In a pipette controller, air leaves the pipette through a round membrane, 25 mm across and 0.15 mm thick, held in a two-piece filter whose upper half is wanted here, 30,000 a year. From the centre of the membrane's upper face, z up, the lower half's rim is 28.4 mm outside and 25.4 mm inside and ends at z 0.65; a ring in the controller backs the filter at z 2.15, from 13.3 mm radius outwards with a 10.6 mm gap, and a silicone socket with its mouth at z 4.35 and 8.6 mm of depth takes a standard male Luer cone. A jammed pipette pushes the lower half up with 25 N within 7.5 mm of the axis, suction presses the membrane up with 0.3 bar, and the filter is steamed at 121 °C.

Suction puts 0.03 MPa on about 400 mm² of membrane, or 12 N, so the membrane needs backing. Eight radial ribs, 0.8 mm wide, end 0.1 mm above it. Air runs between them to the central bore.

Outside the ribs a flat land presses 0.03 mm into the membrane, a fifth of its thickness, and clamps its edge. Around the land a plug 25.8 mm across enters the lower half's 25.4 mm rim. That 0.2 mm per side melts in ultrasonic welding and closes the joint all round.

The 25 N reaches the backing ring through the 1.35 mm rim. Contact from 13.3 to 14.2 mm radius, less the gap, is about 68 mm², giving 0.4 MPa. The disc's bending is untested.

The Luer cone is 3.96 mm at the tip, tapers by 6% and is 8 mm long. The hub below it presses 0.3 mm into the socket's face.

Medical polypropylene moulds and welds well and withstands the steam.

CAD program (build123d, mm):

```python
"""Filter top, drawn upside down: the origin is the centre of the membrane's upper face, but z points down, away from the Luer cone."""

from build123d import *

MELT = 0.2  # interference of the shear joints, which melts as they are welded by ultrasound
FILTER_Z = -12
FILTER_R = 14.2
DISC_D = 25
DISC_T = 0.15
LUER_TIP = 3.96
LUER_L = 8
LUER_TAPER = 0.06
SOCKET_Z = -7.5


def turned(*profile, about=Axis.Z):
    """A profile of (radius, height) about Z, or of (length, radius) about X."""
    with BuildPart() as part:
        with BuildSketch(Plane.XZ if about == Axis.Z else Plane.XY):
            Polygon(*profile, align=None)
        revolve(axis=about)
    return part.part


def filter_half(profile):
    with BuildPart() as half:
        add(turned(*profile))
        with BuildSketch(Plane.XY.offset(-0.9)), PolarLocations(7.5, 8):  # ribs carry the membrane
            Rectangle(8.4, 0.8)
        extrude(amount=0.8)
    return half.part


hub, seat, pinch = FILTER_Z + DISC_T - SOCKET_Z - 0.3, DISC_D / 2 + 0.2, DISC_T / 5

result = filter_half([(1, hub - LUER_L), (LUER_TIP / 2, hub - LUER_L), ((LUER_TIP + LUER_TAPER * LUER_L) / 2, hub), (3.3, hub), (3.4, -2), (FILTER_R, -2),
                    (FILTER_R, DISC_T - 0.8), (seat + MELT, DISC_T - 0.8), (seat + MELT, -0.2), (seat - 0.05, pinch), (seat - 1.4, pinch), (seat - 1.4, -0.8), (1.6, -0.8)])
```
